- Outer race of a scooter's steering bearing; one sits in each end of the head tube.
- Datum: the tube's end face. Tube 35 mm outside, bored to 30.1 mm.
- The 25.4 mm steerer turns through the middle.
- Ball ring: 20 balls of 4 mm on a 37.6 mm circle, their centres 3.7 mm outside the datum.
- The inner race turns inside the part. It is 40.6 mm across and starts 2.4 mm outside the datum. At the upper end its flange begins at 9 mm.
- Load at worst: 1.7 kN radial, or 0.8 kN along the axis.
- Rain and grit; grease is the only other protection.
- 200,000 a year.

Small balls under 1.7 kN need a hard track, while the press fit needs a tough body. Case-hardening steel 16MnCr5 gives both. The cup is cold forged and pierced, case-hardened, chrome plated, then ground on shank and raceway, so that no plating is left to flake under the balls or to tighten the press fit.

The shank is 30.2 mm in diameter and 8 mm long, so it presses into the tube with 0.1 mm of interference. A chamfer at its end starts it straight. The flange seats on the tube's end face and sets the height of the balls.

The track is a 2.1 mm radius in the corner between floor and wall, so it takes load both along the axis and sideways. At 2 mm, the balls' own radius, they would rub along the whole arc instead of rolling on a narrow band. The wider arc alone would push the balls 0.03 mm inward against the inner race, and the headset's adjustment, which works only along the axis, couldn't take that up. So floor and wall are cut 0.03 mm deeper: the balls keep their circle and height, and touch the track at 45 degrees. The designer of the inner races is asked for the same 2.1 mm radius, also cut 0.03 mm deeper, since a 2 mm track there would rub too. The wall is 1.7 mm in the shank and 1.67 mm in floor and rim, which suits forging.

The rim rises to 8.5 mm. It surrounds the inner race with a 0.53 mm gap and stops 0.5 mm short of the upper flange, a narrow path for water and grit.

The model, in OpenSCAD:

```openscad
// Headset cup.

$fn = 96;

CUP_SHANK_D = 30.2;
CUP_D = 45;
CUP_H = 8.5;
CUP_T = 1.7;
CUP_SHANK = 8;
BALL_D = 4;
TRACK_R = BALL_D / 2 + 0.1; // wider than the balls, so that they roll on a narrow band
TRACK_SINK = 0.03; // floor and wall lie deeper by this, which keeps the balls in place

bore = CUP_SHANK_D / 2 - CUP_T;
shank = CUP_SHANK_D / 2;
inside = CUP_D / 2 - CUP_T + TRACK_SINK;
floor_z = CUP_T - TRACK_SINK;

// points of a quarter circle from angle a, dir = 1 counterclockwise, -1 clockwise
function quarter(centre, r, a, dir = 1) =
    let (n = $fn / 4)
    [for (i = [0 : n]) centre + r * [cos(a + dir * 90 * i / n), sin(a + dir * 90 * i / n)]];

rotate_extrude($fn = 192)
    polygon(concat(
        [
            [bore, -CUP_SHANK],
            [shank - 0.4, -CUP_SHANK],
            [shank, 1 - CUP_SHANK],
            [shank, 0]
        ],
        quarter([CUP_D / 2 - 3, 3], 3, -90),
        quarter([CUP_D / 2 - 0.4, CUP_H - 0.4], 0.4, 0),
        [[inside, CUP_H]],
        quarter([inside - TRACK_R, floor_z + TRACK_R], TRACK_R, 0, -1),
        quarter([bore + 1, floor_z - 1], 1, 90)
    ));
```
